- Grips pipe in a three-jaw scroll chuck; this jaw runs in the second guideway.
- Datum: chuck axis and table face; r outward, z up.
- Guideway: 16.1 mm wide. From z = 23.55 to 27.45 a tongue on each side narrows it to 10.6.
- Scroll: floor at z = 15.5, thread top at 19.5, pitch 12.7, groove 6.6 wide. With all noses at r = 46, the groove's middle crosses this guideway at r = 52.0, 64.7, 77.4, 90.1, 102.8 and 115.5.
- The jaw must also run turned end for end, then in the third guideway.
- The three noses must close on a 10 mm rod.
- Bolt-on extension: lies on the jaw at z = 35.5, from r = 76 outward; M6 screws at r = 86 and 104 reach 7 mm in.
- Work may rest at z = 52.
- Grip: 700 N. Spatter and grit.
- Yearly number: 300.

Grit and sliding contact call for a hard skin on a tough core, so the jaw is milled from 42CrMo4, nitrided and ground.

It is 16 mm wide and runs from r = 46 to 115. A groove on each side leaves a 10 mm waist, and the guideway's tongues hold the jaw down there. Four teeth, at r = 64.7, 77.4, 90.1 and 102.8, are 4 mm high and reach 3.7 mm into the scroll's groove. They are 6.2 mm thick and convex on both sides to a 40 mm radius, tighter than the groove's own curve, so they fit either way round. If one tooth took the whole 700 N, its 90 mm² would see 8 MPa.

The nose has a 10 mm flat between bevels that let three jaws meet at 120 degrees. They close to 5 x tan 30 = 2.9 mm radius, about a 6 mm rod. Behind r = 76 the top drops from z = 52 to 35.5 as a seat for the extension, with two M6 threads 9 mm deep.

The model, in build123d:

```python
"""Jaw B."""

from math import radians, tan
from build123d import *

PITCH = {3: 0.5, 4: 0.7, 5: 0.8, 6: 1, 8: 1.25, 10: 1.5}  # ISO coarse threads
DOWN = (Align.CENTER, Align.CENTER, Align.MAX)
CUT = Mode.SUBTRACT
LEVER_POSE = -6
SCROLL_PITCH = 12.7
SPIRAL_R = 55
JAW_W = 16
JAW_NOSE = 46
JAW_STEP = 76
JAW_END = 115
JAW_FLAT = 10
JAW_SOLE, JAW_SEAT, JAW_TOP, TONGUE_Z, TONGUE_H, JAW_WAIST = 19.8, 35.5, 52, 23.5, 4, 10
TOOTH_W, TOOTH_R, TOOTH_H = 6.2, 40, 4
JAW_BEVEL = (JAW_W - JAW_FLAT) / 2 * tan(radians(30))
JAW_SCREWS = [(86, 0), (104, 0)]


def holes(places, d, depth=None, face=Plane.XY):
    """Holes into a face of the piece in hand: blind, or right through."""
    with Locations(*[face.location * Pos(*place) for place in places]):
        if depth:
            Cylinder(d / 2, depth, align=DOWN, mode=CUT)
        else:
            Hole(d / 2)


def tapped(places, m, depth, face):
    """Blind threads, drilled three pitches deeper."""
    holes(places, m, depth, face)
    holes(places, m - PITCH[m], depth + 3 * PITCH[m], face)


def grooves(angle):
    """The radii at which a ray from the scroll's centre crosses the middle of its groove."""
    return [SPIRAL_R + SCROLL_PITCH * ((angle - 30) / 360 + turn - 0.5) for turn in range(6)]


def jaw_plan(start, end, bevelled):
    """A jaw seen from above; the ends that grip are bevelled at 120 degrees."""
    with BuildSketch() as plan:
        half = []
        for x, inward in ((start, 1), (end, -1)):
            half += [(x, -JAW_FLAT / 2), (x + inward * JAW_BEVEL, -JAW_W / 2)][::inward] if x in bevelled else [(x, -JAW_W / 2)]
        Polygon(*half, *[(x, -y) for x, y in reversed(half)], align=None)
    return plan.sketch


def jaw_teeth(number):
    """Teeth convex on both sides, so that the jaw goes in either way round."""
    with BuildSketch() as tooth:
        Rectangle(2 * TOOTH_W, JAW_W)
        for side in (-1, 1):
            with Locations((side * (TOOTH_R - TOOTH_W / 2), 0)):
                Circle(TOOTH_R, mode=Mode.INTERSECT)
    with BuildSketch() as teeth:
        with Locations(*[(r, 0) for r in grooves(120 * number - LEVER_POSE) if JAW_NOSE + TOOTH_W < r < JAW_END - TOOTH_W / 2]):
            add(tooth.sketch)
    return teeth.sketch


number = 1

with BuildPart() as body:
    for end, top in ((JAW_END, JAW_SEAT), (JAW_STEP, JAW_TOP)):
        with BuildSketch(Plane.XY.offset(JAW_SOLE)):
            add(jaw_plan(JAW_NOSE, end, [JAW_NOSE]))
        extrude(amount=top - JAW_SOLE)
    with BuildSketch(Plane.XY.offset(JAW_SOLE)):
        add(jaw_teeth(number))
    extrude(amount=-TOOTH_H)
    with BuildSketch(Plane.YZ), Locations(*[(side * JAW_W / 2, TONGUE_Z + TONGUE_H / 2) for side in (-1, 1)]):
        Rectangle(JAW_W - JAW_WAIST, TONGUE_H)
    extrude(amount=JAW_END, mode=CUT)
    tapped(JAW_SCREWS, 6, 9, Plane.XY.offset(JAW_SEAT))

result = body.part
```
